- The turning output of a robot joint: it carries the arm's link in front and three planet gears behind.
- Datum: front face. The link brings a 16 mm pilot, six M4 screws at 30°, 90° and so on, and three 4 mm dowels at 60°, 180° and 300°, all on a 24 mm circle.
- Bearing: inner ring 40 mm bore, from 2.6 to 7.6 mm. A retainer ring of 30 mm bore clamps it from the front with four M2 screws on a 36 mm circle at 45°, 135° and so on.
- Planets: 17.4 mm over the tips, on a 27 mm circle at 0°, 120° and 240°, on 6 × 14 mm dowel pins. With washers they need the space from 8.6 to 17.3 mm.
- A plate closes the planets' space at 17.3 mm and supports the pins' far ends.
- A 12 mm sun gear turns in the middle and bears on a hardened 4 × 8 × 1 mm washer, whose rear face is at 8.7 mm.
- A fixed ring gear of 42.3 mm bore surrounds the planets. Its front end is at 8.8 mm.
- Peak torque 35 N m, or 864 N a pin. Low mass matters. 1,000 a year.

Threads, pin seats and bearing journal all sit in one piece, so only the share that the pins pass to the rear plate crosses a joint. 7075-T6 keeps it light: about half of a pin's 864 N presses on 6 × 2.9 mm of seat, some 25 MPa.

It is turned from bar. Milling the planets' rooms, 18.6 mm across, leaves three pillars that stand between the gears and carry the rear plate on M2.5 screws. The pillars lie within 39 mm, 1.65 mm a side inside the ring gear.

The journal ends in a 43 mm shoulder. It is 4.85 mm long under a 5 mm bearing, so the retainer clamps the ring and not the flange.

The M4 threads are 6 mm deep and their drill points stop 0.9 mm short of the planets' floor, which keeps the grease in. The pins press into 5.98 mm seats. A shallow 8.1 mm pocket holds the sun's washer.

The model, in build123d:

```python
"""Output flange.

The solid's z = 0 is its front face, and z runs to the rear. The stations (Z_...) count from a plane 0.3 mm behind that face.
"""

import math
from build123d import *

CAP_T = 2
LEAD = 0.3
PITCH = {2: 0.4, 2.5: 0.45, 3: 0.5, 4: 0.7}
DRILL_POINT = 140
SUNK_SCREW_L, RETAINER_SCREW_L = 8, 6
FLANGE_D, FLANGE_PROUD, RECESS_D, RECESS_DEPTH = 30, 0.3, 16, 3
FLANGE_PCD, FLANGE_THREAD_DEPTH, FLANGE_DOWEL_D, FLANGE_DOWEL_DEPTH = 24, 6, 4, 5
FLANGE_HOLES, FLANGE_DOWELS = range(30, 360, 60), range(60, 360, 120)
RETAINER_PCD = 36
RETAINER_SCREWS = range(45, 360, 90)
OUTPUT_BEARING = (40, 51, 5)
NEEDLE_BEARING = (6, 10, 8)  # HK 0608: its drawn cup is the needles' raceway
SHIELD_T = 0.2
BEARING_SHIM_T = 0.1
NIP = 0.15  # the retainer bears on the inner ring, this far off the flange
MODULE = 0.6
SUN_TEETH = 18
PLANET_TEETH = 27
ORBIT_D = MODULE * (SUN_TEETH + PLANET_TEETH)
PLANETS = range(0, 360, 120)
PILLARS = range(60, 360, 120)
OUTPUT_FACE = 8
OUTPUT_PIN_D = NEEDLE_BEARING[0]
PIN_MOUTH_D = OUTPUT_PIN_D + 2 * LEAD
WASHER_T = 0.25
END_PLAY = 0.2
SUN_WASHER = (4, 8, 1)
SUN_WASHER_PROUD = 0.1
PLANET_ROOM_D, SUN_ROOM_D, PILLAR_R = 18.6, 14, 0.8
LIGHT_PRESS = 0.02
PIN_SEAT_D = OUTPUT_PIN_D - LIGHT_PRESS
Z_OUTPUT_BEARING = CAP_T + SHIELD_T + BEARING_SHIM_T
Z_SHOULDER = Z_OUTPUT_BEARING + OUTPUT_BEARING[2]
Z_OUTPUT_FLOOR = 8.3
Z_OUTPUT_PLATE = Z_OUTPUT_FLOOR + OUTPUT_FACE + 2 * WASHER_T + END_PLAY
OUTPUT_PLATE_T = 2
OUTPUT_SCREW_PCD = 29
OUTPUT_SHOULDER_D, OUTPUT_PILLAR_D = 43, 39
Z_OUTPUT_PIN = 4.8
Z_SUN_WASHER = Z_OUTPUT_FLOOR + SUN_WASHER_PROUD - SUN_WASHER[2]
PILOT_PLAY = 0.04


def polar(d, angle):
    """The point at that angle on a circle of diameter d."""
    return d / 2 * math.cos(math.radians(angle)), d / 2 * math.sin(math.radians(angle))


def on_circle(d, angles, z=0):
    return [(*polar(d, a), z) for a in angles]


def measured_from(station, corners):
    """A section in the piece's own coordinates."""
    return [(c[0], c[1] - station, c[2] if len(c) > 2 else 0) for c in corners]


def chamfered(corners):
    """A section's outline as (radius, z), its chamfers cut."""
    points, outline = [Vector(d / 2, z) for d, z, _ in corners], []
    for k, (p, (_, _, c)) in enumerate(zip(points, corners)):
        ends = [p + (q - p).normalized() * c for q in (points[k - 1], points[(k + 1) % len(points)])] if c else [p]
        outline += [(q.X, q.Y) for q in ends]
    return outline


def section(corners):
    with BuildSketch(Plane.XZ) as half:
        Polygon(*chamfered(corners), align=None)
    return half.sketch


def drilled(d, depth, way, mouth=0, thread=None):
    """What a drill takes out along +z (way 1) or -z (-1): mouth is the countersink's diameter, thread (size, depth) its tapped part."""
    top = thread[0] if thread else d
    corners = [(0, 0), (mouth, 0), (top, (mouth - top) / 2)] if mouth else [(0, 0), (top, 0)]
    corners += [(top, thread[1]), (d, thread[1])] if thread else []
    corners += [(d, depth), (0, depth + d / 2 / math.tan(math.radians(DRILL_POINT / 2)))]
    with BuildPart() as hole:
        revolve(section([(a, way * z, 0) for a, z in corners]), Axis.Z)
    return hole.part


def core_depth(size, depth):
    """How deep a blind thread is drilled."""
    return depth + 1.6 * PITCH[size]


def tapped(size, depth, way):
    return drilled(size - PITCH[size], core_depth(size, depth), way, thread=(size, depth))


def pillar_outline(d):
    """The three pillars that stand between a carrier's planets."""
    with BuildSketch() as pillars:
        Circle(d / 2)
        Circle(SUN_ROOM_D / 2, mode=Mode.SUBTRACT)
        with Locations(on_circle(ORBIT_D, PLANETS)):
            Circle(PLANET_ROOM_D / 2, mode=Mode.SUBTRACT)
        fillet(pillars.vertices(), PILLAR_R)
    return pillars.sketch


Z_FLANGE, Z_JOURNAL = -FLANGE_PROUD, Z_OUTPUT_BEARING + NIP
OUTPUT_FLANGE = measured_from(Z_FLANGE, [
    (0, Z_FLANGE + RECESS_DEPTH), (RECESS_D, Z_FLANGE + RECESS_DEPTH), (RECESS_D, Z_FLANGE, LEAD), (FLANGE_D - PILOT_PLAY, Z_FLANGE, LEAD),
    (FLANGE_D - PILOT_PLAY, Z_JOURNAL), (OUTPUT_BEARING[0], Z_JOURNAL, LEAD), (OUTPUT_BEARING[0], Z_SHOULDER), (OUTPUT_SHOULDER_D, Z_SHOULDER),
    (OUTPUT_SHOULDER_D, Z_OUTPUT_FLOOR), (OUTPUT_PILLAR_D, Z_OUTPUT_FLOOR), (OUTPUT_PILLAR_D, Z_OUTPUT_PLATE), (0, Z_OUTPUT_PLATE)])
PIN_SEAT_DEPTH, RETAINER_THREAD_DEPTH = Z_OUTPUT_FLOOR - Z_OUTPUT_PIN + 0.8, RETAINER_SCREW_L - Z_JOURNAL + 0.6
PILLAR_THREAD_DEPTH, SUN_WASHER_SEAT_D = SUNK_SCREW_L - OUTPUT_PLATE_T + 0.7, SUN_WASHER[1] + 0.1

floor, top = Z_OUTPUT_FLOOR - Z_FLANGE, Z_OUTPUT_PLATE - Z_FLANGE
with BuildPart() as flange:
    revolve(section(OUTPUT_FLANGE), Axis.Z)
    split(bisect_by=Plane.XY.offset(floor), keep=Keep.BOTTOM)
    extrude(pillar_outline(OUTPUT_PILLAR_D).moved(Pos(Z=floor)), top - floor)
    with Locations(on_circle(FLANGE_PCD, FLANGE_HOLES)):
        add(tapped(4, FLANGE_THREAD_DEPTH, 1), mode=Mode.SUBTRACT)
    with Locations(on_circle(FLANGE_PCD, FLANGE_DOWELS)):
        add(drilled(FLANGE_DOWEL_D, FLANGE_DOWEL_DEPTH, 1, FLANGE_DOWEL_D + 2 * LEAD), mode=Mode.SUBTRACT)
    with Locations(on_circle(RETAINER_PCD, RETAINER_SCREWS, Z_JOURNAL - Z_FLANGE)):
        add(tapped(2, RETAINER_THREAD_DEPTH, 1), mode=Mode.SUBTRACT)
    with Locations(on_circle(ORBIT_D, PLANETS, floor)):
        add(drilled(PIN_SEAT_D, PIN_SEAT_DEPTH, -1, PIN_MOUTH_D), mode=Mode.SUBTRACT)
    with Locations((0, 0, Z_SUN_WASHER - Z_FLANGE)):
        Cylinder(SUN_WASHER_SEAT_D / 2, SUN_WASHER[2], align=(Align.CENTER, Align.CENTER, Align.MIN), mode=Mode.SUBTRACT)
    with Locations(on_circle(OUTPUT_SCREW_PCD, PILLARS, top)):
        add(tapped(2.5, PILLAR_THREAD_DEPTH, -1), mode=Mode.SUBTRACT)

result = flange.part
```
